The iron of a soldering robot hangs on a sprung table. An operator sets the table's resting height by hand with this part, which rests on a fixed lug below.

- Datum: the table's top face. An M3 thread goes down through it, 4.8 mm long.
- The lug's top lies 7.5 mm below the datum in the usual setting. It must be possible to lift the table 5 mm from there, and to lower it 2.5 mm for fitting.
- A round lock nut, 10 mm across and 3 mm high, sits on the datum face and must stay free to turn. It reaches 1.5 mm over the fixed plate behind the table, whose top is level with the datum in the usual setting. Before the table is lowered further, the nut is run up the shank.
- The iron, 16.5 mm across, stands 25.5 mm in front of the axis; fingers must fit between.
- Load along the axis: up to 15 N. Hands knock the top sideways with up to 30 N.
- Flux smoke; 400 a year.

An M3 screw moves the table 0.5 mm a turn, which is fine enough to set by hand. The highest setting decides the length. The tip is then 12.5 mm below the table's face and the nut takes 3 mm above it, so a 23 mm shank still leaves 7.5 mm for loosening the nut.

The knob is knurled, 8 mm across and 9 mm high. It is slim enough to leave more than 13 mm to the iron.

The sideways knock settles the material. In the lowest setting the nut is loose and gives no support, and the knob's top is 27 mm above the table's face. 30 N there bends the thread's 2.39 mm core with 810 N·mm, or about 600 MPa. Ordinary stainless bar would stay bent. Quenched and tempered 42CrMo4 doesn't, and nickel plating protects it from flux. The screw is turned from bar, and its end is chamfered to start in the thread.

The model, in CadQuery:

```python
"""Thumb screw."""

import cadquery as cq

THUMB_L = 23
THUMB_KNOB = (8, 9)


def turned(*profile):
    """Revolves (diameter, z) corners about z."""
    return (
        cq.Workplane("XZ")
        .polyline([(d / 2, z) for d, z in profile])
        .close()
        .revolve(360, (0, 0), (0, 1))
    )


def knob_profile(size, length, knob):
    """A knurled screw from its tip to the top of its knob; z = 0 under the knob."""
    d, h = knob
    return [(size - 0.8, -length), (size, 0.4 - length), (size, 0), (d - 1, 0), (d, 0.5), (d, h - 0.5), (d - 1, h)]


THUMB_SCREW = knob_profile(3, THUMB_L, THUMB_KNOB)
profile = THUMB_SCREW
bore = 0

result = turned((bore, profile[0][1]), *profile, (bore, profile[-1][1]))
```
